Springs press a slide in a pool cleaner's steering against a slow cam, and this roller runs between the two. It turns on a plastic peg, 6 mm thick, that stands 8.2 mm out of the slide's face. Counted from that face, the cam's edge lies between 0.6 and 7.6 mm, and a fixed wall at 9.1 mm closes the space, so nothing else need hold the roller on.

The force along the slide is up to 56 N as the cleaner runs: 41 N from the springs and 15 N from the teeth that drive the wheel. A jammed wheel raises it to about 150 N. The cam's flanks are as steep as 50 degrees. During assembly the roller passes through a slot 15.2 mm high. Sand and pool water reach it, and it gets no grease. 50,000 a year.

The roller should cover the whole cam edge and stay on its peg by itself. At 8 mm long it exceeds the cam's 7 mm edge, but its chamfers leave only 6.8 mm to run on, and when it lies against the wall it bears on 5.9 mm. So it misses up to 1.1 mm of the edge. The running load, at most 87 N as worked out below, is then up to 87/5.9 = 15 N/mm, which acetal carries. With a jammed wheel it is up to 233/5.9 = 39 N/mm, or about 58 MPa where the roller touches the flat flank, and acetal yields at some 65 MPa. So the length can stay. The wall leaves it about 1 mm of end play, far less than it would need to come off.

It is a plain acetal ring, 12 mm across, which passes the 15.2 mm slot with room to spare. The bore is 6.2 mm, which gives 0.2 mm of play on the moulded peg and lets sand wash out. The wheel's teeth let go of the shaft before the roller reaches the steepest flank, so the load stays below 56/cos 50° = 87 N, which is about 2 MPa on the peg. With a jammed wheel it stays below 150/cos 50° = 233 N, or 5.4 MPa, which acetal still bears.

That leaves a wall of 2.9 mm, thick enough not to flatten and thin enough to mould without sinking. The outer edges are chamfered by 0.6 mm and the bore's by 0.4 mm. Both ends are alike, so it fits either way round.

The model, in CadQuery:

```python
"""Cam roller."""

import cadquery as cq

PLAY = 0.2  # of a moulded running fit
ROLLER_D = 12
ROLLER_W = 8
ROLLER_PIN = 6

r, lead = ROLLER_D / 2, 0.6
roller = cq.Workplane("XY").circle(r).extrude(ROLLER_W).faces("<Z or >Z").edges().chamfer(lead)

# A running bore with a lead-in at each end
roller = (
    roller.faces(">Z")
    .workplane(origin=(0, 0, 0))
    .hole(ROLLER_PIN + PLAY)
    .edges("%CIRCLE")
    .edges(cq.selectors.RadiusNthSelector(0))
    .chamfer(0.4)
)

result = roller
```
